Two opposed air pistons push this toothed bar to and fro, and it turns a pinion. Datum: the pistons' common axis, at mid-stroke.

- Pinion: module 2, 20 degrees, 33 teeth, 22 mm wide, its axis 47 mm below. Backlash about 0.12 mm, shared. At mid-stroke one of its teeth points straight up, and needs a gap at the bar's middle.
- Travel: 54.7 mm each way.
- Barrels: 40 mm bore, full size from 48 mm out on each side. The bar enters them.
- Pistons push on the end faces. Each has a 12 mm pilot, 13 long, which must float 0.25 mm radially, and a 4 mm pin across it, 7 mm in from the bar's end. The piston's guide ring starts 8.4 mm beyond that end and must stay in the full bore.
- A shoe with a channel 20.6 mm wide bears on the back, 10 mm above the axis.
- Push: 1,257 N; parting force 457 N.
- Needed: 800 a year.

Length comes from the guide rings. To stay in the bore at full travel they need 2 x (48 + 54.7 - 8.4) = 188.6 mm, so the rack is 190.

The pitch line is 47 - 33 = 14 mm below the axis and the tooth tips 16 below. With the back at 10 above, the bar is 26 high. At 20 wide it has 0.3 a side in the shoe, and its lower corners lie 18.9 mm from the axis, 1.1 clear of the barrel.

Bright flat bar of 42CrMo4 is milled to height and length. The teeth are cut, 0.06 thin for half the backlash, and hardened. The back is ground, since it slides on the shoe and sets the mesh.

Each end has a 12.5 mm socket, 14 deep, so the pilot floats and never bottoms. Between socket and tooth roots 5.2 mm of steel remains. The cross hole holds the pin tight; the play belongs in the piston.

CAD program (build123d, mm):

```python
"""Rack."""

from math import pi, radians, tan
from build123d import *

OUTPUT_Z = 63
BARREL_Z = 110
EDGE = 0.5  # chamfer on edges, and lead-in of seats
SMALL_EDGE = 0.3
DRILL_POINT, JIG_DRILL_POINT, FLAT = 140, 118, 180  # angles at the bottoms of holes
MODULE = 2
TEETH = 33
PRESSURE_ANGLE = 20
THINNING = 0.06  # off the teeth of both rack and pinion
PITCH_R = MODULE * TEETH / 2
TOOTH_PITCH = pi * MODULE
RACK_L, RACK_W, RACK_H = 190, 20, 26
RACK_GAPS = 29
RACK_PITCH_Z = OUTPUT_Z + PITCH_R - BARREL_Z  # heights from the barrel axis
RACK_TIP_Z = RACK_PITCH_Z - MODULE
RACK_SOCKET_D, RACK_SOCKET_DEPTH = 12.5, 14
PIN_D = 4
PIN_INSET = 7
UP = (Align.CENTER, Align.CENTER, Align.MIN)


def chamfered(corners):
    """An outline of (diameter, z) points; a third number chamfers that corner."""
    points = []
    for k, (d, z, *size) in enumerate(corners):
        if not size:
            points.append((d, z))
            continue
        for other in (corners[k - 1], corners[(k + 1) % len(corners)]):
            way = Vector((other[0] - d) / 2, other[1] - z).normalized() * size[0]
            points.append((d + 2 * way.X, z + way.Y))
    return points


def half_section(corners, plane=Plane.XZ):
    """Half the section of a round piece, about the plane's y axis."""
    return plane * Face(Wire.make_polygon([(d / 2, z) for d, z in chamfered(corners)]))


def point_length(d, angle=DRILL_POINT):
    return d / 2 / tan(radians(angle / 2))


def hole(place, steps, point=DRILL_POINT, mouth=0):
    """A hole into the face at place: (diameter, depth) steps, a drill's point and a chamfered mouth."""
    first, corners, top = steps[0][0], [(0, 0)], 0
    for d, depth in steps:
        corners += [(d, -top), (d, -depth)]
        top = depth
    if mouth:
        corners[1:2] = [(first + 2 * mouth, 0), (first, -mouth)]
    corners.append((0, -top - round(point_length(steps[-1][0], point), 6)))
    return place * Solid.revolve(half_section(corners), 360, Axis.Z)


PIN = Pos(0, 0, -PIN_INSET) * Rot(-90, 0, 0)


def along(z):
    return Pos(0, 0, z)


def half_gap(z):
    return TOOTH_PITCH / 4 + THINNING / 2 - (z - RACK_PITCH_Z) * tan(radians(PRESSURE_ANGLE))

root = RACK_PITCH_Z + 1.25 * MODULE
with BuildPart() as rack:
    with Locations(along(RACK_TIP_Z)):
        Box(RACK_L, RACK_W, RACK_H, align=UP)
    chamfer(rack.faces().sort_by(Axis.Z)[-1].edges(), 2 * EDGE)
    with BuildSketch(Plane.XZ):
        with GridLocations(TOOTH_PITCH, 1, RACK_GAPS, 1):
            Polygon((half_gap(RACK_TIP_Z), RACK_TIP_Z), (half_gap(root), root), (-half_gap(root), root), (-half_gap(RACK_TIP_Z), RACK_TIP_Z), align=None)
    extrude(amount=RACK_W, both=True, mode=Mode.SUBTRACT)
    for turn in (-90, 90):
        end = Rot(0, turn, 0) * along(RACK_L / 2)
        add(hole(end, [(RACK_SOCKET_D, RACK_SOCKET_DEPTH)], JIG_DRILL_POINT, EDGE), mode=Mode.SUBTRACT)
        add(hole(end * PIN * along(RACK_W / 2), [(PIN_D, RACK_W)], FLAT, SMALL_EDGE), mode=Mode.SUBTRACT)

result = rack.part
```
